- One of four legs under a 25 kg cargo drone. It leans 20° from upright, foot outward.
- Datum: distance s along the leg from the skid's axis.
- Skid fitting: 20.1 mm socket, s = 13 to 46, with an M4 cross bolt at s = 34.
- Fuselage fitting: 20.1 mm socket, s = 437 to 474, with an M4 cross bolt at s = 450.
- A clamp for 20 mm at s = 318 to 342 ties the leg to the battery plate, which holds it sideways.
- One leg in four also carries a plug's clamp for 20 mm at s = 352 to 366.
- Both bolts lie in the plane of the lean.
- Hard landing at 3 g: 184 N upward at the foot; at worst one leg takes all 736 N.
- Wet grass, stones, replacement at a depot.
- The shop doesn't make composites.
- 4,000 a year.

A straight tube can be replaced by anyone with a saw and a drill, which suits depot repair. I use 6061-T6, 20 mm outside to suit the sockets, anodised, 461 mm long so that it fills both sockets.

The lean sets the wall. At 184 N the sideways part is 63 N, and the lever to the battery plate's clamp is 318 mm: 20 N m. With a 1.5 mm wall the section modulus is 375 mm³, so 53 MPa. If one leg takes the whole landing, it is 213 MPa in bending and 8 MPa in compression. That is just under yield, so a worse landing bends the leg.

The 4.2 mm bolt holes cut the most stressed sides, because they lie in the plane of the lean. They are placed inside the end sockets, well away from the peak moment at the clamp.

The part in build123d (millimetres):

```python
"""Leg."""

import math
from build123d import *

ARM_Z = 500
BOLT_HOLE = 4.2  # M4 bolts that carry shear
HULL_BOTTOM = -32
LEG_D = 20
LEG_WALL = 1.5
LEG_LEAN = 20
SKID_CAP_D = 28
SKID_Z = SKID_CAP_D / 2
LEAN = math.radians(LEG_LEAN)
HULL_S = (ARM_Z + HULL_BOTTOM - SKID_Z) / math.cos(LEAN)
LEG_FROM = 13
LEG_SHORT = 9
LEG_BOLT_S = (34, HULL_S - 33)


def tube(d, wall, length):
    with BuildPart() as part:
        with BuildSketch():
            Circle(d / 2)
            Circle(d / 2 - wall, mode=Mode.SUBTRACT)
        extrude(amount=length)
    return part.part


LEG_BOLTS = [Plane.YZ.location * Pos(0, s) for s in LEG_BOLT_S]

with BuildPart() as leg:
    with Locations((0, 0, LEG_FROM)):
        add(tube(LEG_D, LEG_WALL, HULL_S - LEG_SHORT - LEG_FROM))
    with Locations(*LEG_BOLTS):
        Hole(BOLT_HOLE / 2)

result = leg.part
```
